The thumb pushes this key down 7 mm to throw off a pipette's used tip. It runs in a niche in the handle's front, below a face that leans back 27°. Heights count from the niche's sill, depths from its back wall.

The niche is 23.6 mm wide, with its brow at height 20.3 mm. The sill must stop the key. Behind the sill the handle is hollow out to a bow of 17.6 mm radius, whose crown lies 5.3 mm in front of the back wall.

A 5.7 mm slot in the back wall, up to height 11.5 mm, gives access to the upright steel rod that the key drives. The rod is 2.5 mm thick, chamfered 0.3 mm, with its axis 1.4 mm behind the wall's face and its top at 5.2 mm. A spring round it, 4 mm across, lifts the key from height -0.8 mm.

Ejecting takes about 12 N; the key must stand 45 N. No position may open the niche to dirt. 10,000 a year.

The key has three jobs: a pad for the thumb, a grip on the rod, and a cover for the niche. One PC-ABS moulding does all three.

The pad is 23.2 mm wide and 13.3 mm high, hollow, with a domed face of 34 mm radius that leans like the handle's face. Its foot rests 7 mm above the sill and lands there at the end of the stroke, so a hard push goes into the handle.

Below the pad hangs a bowed skirt, 1.3 mm thick. It fills those 7 mm and reaches 0.8 mm further, behind the sill, so the niche is closed with the key up and stays closed on the way down.

A tongue, 5.4 mm wide, reaches back through the slot. The rod is bonded in its socket, 6 mm deep. If a tip sticks, 45 N on the rod's 2.8 mm² end face gives 16 MPa. A pocket thins the tongue, and its upper rear corner is rounded by 2.8 mm so that the key can swing in, skirt first.

CAD program (CadQuery, mm):

```python
"""Ejector key."""

import math
import cadquery as cq

TILT = 27
EJECT = 7  # the height of the bare skirt
NICHE_Y = -14
SILL_R = 3.5
PAD_W, PAD_TOP, PAD_SAG, PAD_R, PAD_EDGE = 23.2, 20.3, (0.8, 1), (4, 4.5), 2  # sag and corners: lower, upper
DOME_R, DOME_AT = 34, (-8.7, 13.5)  # the pad's face is a sphere, which leans like the handle's face at this point
SKIRT_R, SKIRT_OUT, SKIRT_T = 17.4, 5.1, 1.3
SKIRT_LAP = 0.8  # the skirt reaches behind the sill and closes the niche
TONGUE_W, TONGUE_TOP, ROD_GRIP = 5.4, 8, 6
ROD_D = 2.5
ROD_HIGH_Y = -12.6


def pad(plane, width, height, depth, draft=0.0, corner=0.0):
    """A rectangular block that stands on a plane and widens away from it."""
    grow = abs(depth) * math.tan(math.radians(draft))
    near = cq.Sketch().rect(width, height)
    far = cq.Sketch().rect(width + 2 * grow, height + 2 * grow)
    if corner:
        near = near.vertices().fillet(corner).reset()
        far = far.vertices().fillet(corner + grow).reset()
    return plane.placeSketch(near, far.moved(cq.Location(cq.Vector(0, 0, depth)))).loft(ruled=True)


def upright(y, z, x=0):
    """A plane that faces forward."""
    return cq.Workplane("XZ", origin=(x, y, z))


def level(z, y=0, x=0):
    return cq.Workplane("XY", origin=(x, y, z))


def pad_outline(plane, grow):
    """The ejector key's pad from the front, arched above and below."""
    half, low, high = PAD_W / 2 + grow, EJECT - grow, PAD_TOP + grow
    outline = (
        plane.moveTo(-half, low + PAD_SAG[0])
        .threePointArc((0, low), (half, low + PAD_SAG[0]))
        .lineTo(half, high - PAD_SAG[1])
        .threePointArc((0, high), (-half, high - PAD_SAG[1]))
        .close()
        .val()
    )
    for corners, radius in (("<Z", PAD_R[0]), (">Z", PAD_R[1])):
        outline = outline.fillet2D(radius + grow, cq.Workplane(obj=outline).vertices(corners).vals())
    return outline


def skirt_bow(inset, foot, back=-0.1):
    """A bowed prism that follows the inside of the handle."""
    radius, middle = SKIRT_R - inset, SKIRT_R - SKIRT_OUT
    half = math.sqrt(radius**2 - (middle - back) ** 2)
    return (
        level(foot)
        .moveTo(-half, back)
        .threePointArc((0, middle - radius), (half, back))
        .close()
        .extrude(EJECT + PAD_R[0] + 2 - foot)
    )


def thumb_pad(inset=0.0):
    """The ejector key's cushion; an inset one is its hollow."""
    outlines = [
        pad_outline(upright(-forward, 0), -inset - forward * math.tan(math.radians(1)))
        for forward in (0.1 - 0.4 * inset, 14)
    ]
    lean = math.radians(TILT)
    dome = level(DOME_AT[1] - DOME_R * math.sin(lean), DOME_AT[0] + DOME_R * math.cos(lean)).sphere(DOME_R - inset)
    return (
        cq.Workplane(obj=cq.Solid.makeLoft(outlines, True))
        .intersect(dome)
        .faces("%SPHERE")
        .edges()
        .fillet(max(PAD_EDGE - inset, 0.8))
    )


def tongue_cores():
    """The rod's socket, and a pocket that thins the tongue."""
    rod, top = ROD_HIGH_Y - NICHE_Y, ROD_GRIP - SKIRT_LAP
    socket = level(-20, rod).circle((ROD_D + 0.1) / 2).extrude(top + 20)
    return socket.union(pad(level(top + 1, rod - 3.7), 2.4, 2.2, -26, 0.6, 0.5))


rod, root = ROD_HIGH_Y - NICHE_Y, 0.8 - SKIRT_OUT
skirt = (
    skirt_bow(0, -2)
    .cut(skirt_bow(SKIRT_T, -2))
    .intersect(pad(upright(0, 10 - SKIRT_LAP), PAD_W - 0.2, 20, 6, -0.6, SILL_R))
)
key = (
    thumb_pad()
    .union(skirt)
    .cut(thumb_pad(1.5))
    .union(pad(upright(root, (TONGUE_TOP - SKIRT_LAP) / 2), TONGUE_W, TONGUE_TOP + SKIRT_LAP, root - rod - 2.8, -0.6))
    .faces(">Y")
    .edges(">Z")
    .fillet(2.8)  # lets it swing in under the niche's back wall
    .cut(tongue_cores())
)

result = key
```
